Please design the seal between the drone's filler cap and the neck of its spray tank. The cap is opened at every refill and the drone tilts in flight, so liquid reaches the seal all the time.

- Neck: a plain, blow-moulded lip, 92.4 mm inside and 98 mm outside. It is not machined, so expect it to be slightly uneven.
- Cap: a flat seat inside, with a 100 mm bore around it. The seal must stay in the cap when the cap is off.
- With the cap screwed home, 1.7 mm is left between the lip and the seat.
- Liquids: pesticides with solvents, and fertiliser. The tank's vent lets air in but not out, so a closed tank that warms in the sun, from 20 to 50 °C, adds up to 0.2 bar to the head of liquid.

One a drone, 30,000 a year, plus spares.

Solvents in pesticides swell common rubbers, so the material is FKM. A flat ring is enough, since only the head of the liquid and the 0.2 bar of a warm tank act on it.

It is closed-cell FKM sponge of medium firmness, 3 mm thick. In the 1.7 mm gap it is squeezed by 1.3 mm, or 43%, which takes up an uneven lip. It pushes back with about 100 N, which takes 2 N·m and still presses on the lip with over 1 bar. A 2 mm ring of solid FKM, squeezed by 0.3 mm, or 15%, would make the cap too hard to turn: at 70 Shore A it pushes back on the 2.8 mm wide lip with about 1 kN, and with a friction of 0.2 at ring and thread that takes some 20 N·m, about twice what a hand can give. The 90 mm bore reaches 1.2 mm inside the lip, and the outside stands about 1 mm beyond it, so the whole lip always lands on rubber.

The outer diameter is 101 mm, 1 mm over the cap's bore. A steel-rule die cuts a rubber ring of this size only to about ±0.5 mm, so at 100.1 mm, just over the bore, many rings would be loose in the open cap. 101 mm leaves a press of 0.5 mm at the least; whether that keeps the ring in the open cap must be tested. It is cut from sheet with a steel-rule die.

The part in build123d (millimetres):

```python
"""Cap gasket."""

import math
from build123d import *

Z = Vector(0, 0, 1)
PITCH = {3: 0.5, 4: 0.7, 5: 0.8, 6: 1, 8: 1.25, 12: 1, 20: 1.5, 24: 1.5}
NECK_D = 100
CUT = Mode.SUBTRACT


def rect(x0, x1, y0, y1, r=0):
    return [(x0, y0, r), (x1, y0, r), (x1, y1, r), (x0, y1, r)]


def corners(points):
    """Each corner with its radius and the unit ways to the corner before and after it."""
    spots = [Vector(p[0], p[1]) for p in points]
    for k, p in enumerate(points):
        yield spots[k], p[2] if len(p) > 2 else 0, (spots[k - 1] - spots[k]).normalized(), (spots[(k + 1) % len(spots)] - spots[k]).normalized()


def outline(points, plane=Plane.XY):
    """A sketch through corners (x, y) or (x, y, radius)."""
    turns, edges = [], []
    for at, r, back, on in corners(points):
        half = math.acos(max(-1, back.dot(on))) / 2
        turns.append((at + back * (r / math.tan(half)), at + (back + on).normalized() * (r / math.sin(half) - r), at + on * (r / math.tan(half))) if r else (at,))
    for turn, following in zip(turns, turns[1:] + turns[:1]):
        if len(turn) > 1:
            edges.append(Edge.make_three_point_arc(*turn))
        if (following[0] - turn[-1]).length > 1e-6:
            edges.append(Edge.make_line(turn[-1], following[0]))
    return plane * Face(Wire(edges))


def turned(profile, at=(0, 0, 0), along=Z, mode=Mode.ADD):
    """A revolved profile of (radius, height) corners."""
    plane = Plane(Vector(at), z_dir=Vector(along))
    return revolve(outline(profile, Plane(plane.origin, plane.x_dir, -plane.y_dir)), Axis(plane.origin, plane.z_dir), mode=mode)


def drill(holes):
    """Holes with the drill's point; a tapped one is drilled three pitches deeper than its thread."""
    cutters = []
    for hole in holes:
        r, depth = hole.d / 2, hole.depth
        profile = [(0, 0), (r, 0), (r, depth)]
        if hole.kind == "tap":
            r, depth = r - PITCH[hole.d] / 2, depth + 3 * PITCH[hole.d]
            profile += [(r, hole.depth), (r, depth)]
        cutters.append(turned(profile + [(0, depth + (hole.kind != "flat") * 0.6 * r)], hole.at, hole.along, Mode.PRIVATE))
    if cutters:
        add(cutters, mode=CUT)


GASKET_T = 3  # closed-cell FKM sponge, squeezed to 1.7 in the closed cap
GASKET_BORE, GASKET_D = 90, NECK_D + 1  # a press in the cap's bore, though the die cuts only to 0.5 either way
profile = rect(GASKET_BORE / 2, GASKET_D / 2, 0, GASKET_T)
holes = ()

with BuildPart() as piece:
    turned(profile)
    drill(holes)

result = piece.part
```
